Each leg of a 250 mm silver toy robot has an imitation roller at the knee, one in front and one behind. Please design it. It should read as a black drum lying level across the leg, and only its outer half can be seen.

The seat is a recess in the painted ABS leg. Its flat floor is 8.6 mm wide and 18.2 mm high, and lies 1.8 mm below the leg's face at the middle of the knee, where the leg is slimmest. The face leans outward above and below, so the recess is about 3 to 4 mm deep at its upper and lower ends. The recess opens straight outward. Keep the roller within 15 mm of the leg's face, so that toes and heels reach the floor first in a fall.

It carries nothing, but fingers will pick at it and it gets knocked indoors. We need four per toy, 400,000 a year.

Only the outer half shows, so the part is a half drum with a flat, open back. I mould it in black ABS: the colour needs no paint, and the same plastic as the leg takes solvent cement well. The floor of the recess must be masked when the leg is painted, or the cement holds only to the paint and fingers can pick the roller off.

It is 8.4 mm wide and, at its middle band, 18 mm high, which leaves 0.1 mm to each wall of the seat. The radius is 9 mm, and with 1.8 mm sunk it stands 7.2 mm out, well inside the 15 allowed. A band 3 mm wide in the middle stands 0.4 mm proud of the drum, so the part reads as a roller and not as a plain bump.

The back is cored out to leave walls of 1.6 mm, or 2 mm under the band. A solid half drum would sink on its visible face. The rim of the core is the land for the cement, and the recess walls take sideways knocks. The end faces have 1 degree of draft toward the front, so the part leaves the mould without a slide.

The model, in FreeCAD:

```python
"""Knee roller."""

import math
import FreeCAD as App
import Part
from FreeCAD import Vector

THIN_WALL = 1.6
ROLLER_R = 9
ROLLER_WIDTH = 8.4


def tan(degrees):
    return math.tan(math.radians(degrees))


def pad(width, length, height, draft):
    """A block rising along X from the YZ plane, its sides across Y drafted."""
    low = width / 2
    high = low - height * tan(draft)
    z = -length / 2
    outline = Part.makePolygon([
        Vector(0, -low, z),
        Vector(height, -high, z),
        Vector(height, high, z),
        Vector(0, low, z),
        Vector(0, -low, z),
    ])
    return Part.Face(outline).extrude(Vector(0, 0, length))


def post(length, d):
    """A round pin along Y, centred on the origin, with its seam at -X."""
    pin = Part.makeCylinder(d / 2, length, Vector(0, 0, -length / 2))
    return pin.rotated(Vector(0, 0, 0), Vector(0, 1, 1), 180)


def roller_form(inset=0):
    form = post(2 * ROLLER_WIDTH, 2 * (ROLLER_R - inset - 0.4))
    if not inset:
        form = form.fuse(post(3, 2 * ROLLER_R))
    return form.common(pad(ROLLER_WIDTH - 2 * inset, 3 * ROLLER_R, 2 * ROLLER_R, draft=1))


roller = roller_form().cut(roller_form(THIN_WALL)).removeSplitter()

result = roller
Part.show(result)
```
